- Job: fixes a fly tying vise to a table edge and holds its upright post. 1,500 a year.
- Datum: the post's axis. The post is 9.525 mm across, hard anodised, and at its lowest setting runs past the whole frame. It must slide and swivel when freed.
- An M5 thumb screw with an 11.5 mm stud locks the post from the side away from the table, with about 600 N. The post should then resist 2.7 N·m of twist.
- An M6 clamp screw, parallel to the post and 40.5 mm from it, pushes a pad up under the table. The pad is 19 mm across and 7.5 mm high with its skirt.
- Tables are 15 to 55 mm thick, often with sharp edges.
- Loads: 1,300 N at the pad; 18 N·m of bending from the post.
- Indoors, with damp hands and varnish.
- Mass at most 130 g.

The mass limit points to aluminium: about 41 cm³ of 6061-T6 weighs 110 g. One outline, 21 mm wide, is milled from plate and black anodised.

The opening is 73.5 mm, so a 66 mm table still fits over the pad. At 1,300 N the spine sees 41.5 N·m on about 420 mm³, plus 6 MPa of pull: some 105 MPa, well under the 276 MPa yield. A notch under the upper jaw clears the table's sharp corner, which an inside radius would hold off.

The post is guided in a 9.63 mm bore through a 23 mm boss. Below that, a 10 mm channel keeps the spine clear of it. Opposite the thumb screw a 9.3 mm relief, offset 0.5 mm, leaves two edges that wedge the post. The contact forces then total 3.9 times the screw's force, against twice in a plain bore. At friction 0.17 the 600 N that fingers give with a 16 mm knob would hold only about 1.9 N·m; the 2.7 N·m needs about 870 N from the screw. So the thumb screw's designer is asked for a knob 24 mm across: the same grip of the fingers then gives about 900 N, which holds 2.8 N·m. The frame leaves room for it: with the screw 13.5 mm down, the knob's rim stays 1.5 mm below the top of the boss.

CAD program (CadQuery, mm):

```python
"""Clamp frame."""

import cadquery as cq

M5 = 5
M6 = 6
STEM_BORE = 9.63
FRAME_W, FRAME_H, FRAME_EDGE = 21, 99, 0.4
BOSS_BACK, BOSS_H, BOSS_R, LOCK_DROP = 10.5, 23, 2, 13.5
SPINE_BACK, SPINE_FRONT, HEEL_R, THROAT_R = 2.5, 14, 10, 6
TOP_REACH, TOP_DROP, TOP_TIP, TOP_R = 53, 13, 6, 1.5
RIDGE_Y, RIDGE_RUN, RIDGE_H = 6.5, 3, 1.2
NOTCH_Y, NOTCH_H, NOTCH_RUN = 10.5, 5, 4
INSIDE_R = 3.2
FOOT_REACH, FOOT_H, FOOT_R, SCREW_Y = 47, 12.5, 4, 40.5
SCRIBE_Y, SCRIBE_DEPTH = -2.5, 0.5
CHANNEL_D, CHANNEL_GAP = 10, 0.5  # clears the stem along the spine
VEE_D, VEE_Y = 9.3, 0.5  # relief opposite the stem screw, which wedges the stem between its two edges
VEE_L = BOSS_H + CHANNEL_GAP + CHANNEL_D / 2

foot_top, notch_end = FOOT_H - FRAME_H, -TOP_DROP - NOTCH_H
outline = [  # y, z, radius
    (-BOSS_BACK, 0, BOSS_R), (-BOSS_BACK, -BOSS_H, BOSS_R), (SPINE_BACK, -BOSS_H, INSIDE_R), (SPINE_BACK, -FRAME_H, HEEL_R),
    (FOOT_REACH, -FRAME_H, FOOT_R), (FOOT_REACH, foot_top, BOSS_R), (SPINE_FRONT, foot_top, THROAT_R),
    (SPINE_FRONT, notch_end - NOTCH_RUN, INSIDE_R), (NOTCH_Y, notch_end, INSIDE_R), (NOTCH_Y, -TOP_DROP, INSIDE_R),
    (TOP_REACH, -TOP_DROP, TOP_R), (TOP_REACH, TOP_TIP - TOP_DROP, TOP_R),
    (RIDGE_Y + RIDGE_RUN, -RIDGE_H, THROAT_R), (RIDGE_Y, 0, TOP_R)]

frame = (
    cq.Workplane("YZ")
    .polyline([(y, z) for y, z, _ in outline])
    .close()
    .extrude(FRAME_W / 2, both=True)
)
for y, z, radius in outline:
    frame = frame.edges(cq.selectors.NearestToPointSelector((0, y, z))).fillet(radius)
frame = frame.faces("<X or >X").edges().chamfer(FRAME_EDGE)

scribe = (
    cq.Workplane("XY")
    .box(FRAME_W, SCRIBE_DEPTH * 2**0.5, SCRIBE_DEPTH * 2**0.5)
    .rotate((0, 0, 0), (1, 0, 0), 45)
    .translate((0, SCRIBE_Y, 0))
)
stem_bore = cq.Workplane("XY").circle(STEM_BORE / 2).extrude(-FRAME_H)
vee = cq.Workplane("XY", origin=(0, VEE_Y, 0)).circle(VEE_D / 2).extrude(-VEE_L)
channel_end = cq.Workplane("XY", origin=(0, 0, -VEE_L)).sphere(CHANNEL_D / 2)
channel = cq.Workplane("XY", origin=(0, 0, -VEE_L)).circle(CHANNEL_D / 2).extrude(-FRAME_H)
lock_hole = (
    cq.Workplane("XZ", origin=(0, -BOSS_BACK, -LOCK_DROP))
    .circle(M5 / 2)
    .extrude(-BOSS_BACK)
)
screw_hole = (
    cq.Workplane("XY", origin=(0, SCREW_Y, foot_top))
    .circle(M6 / 2)
    .extrude(-FOOT_H)
)

result = (
    frame.cut(scribe)
    .cut(stem_bore)
    .cut(vee)
    .cut(channel_end)
    .cut(channel)
    .cut(lock_hole)
    .cut(screw_hole)
)
```
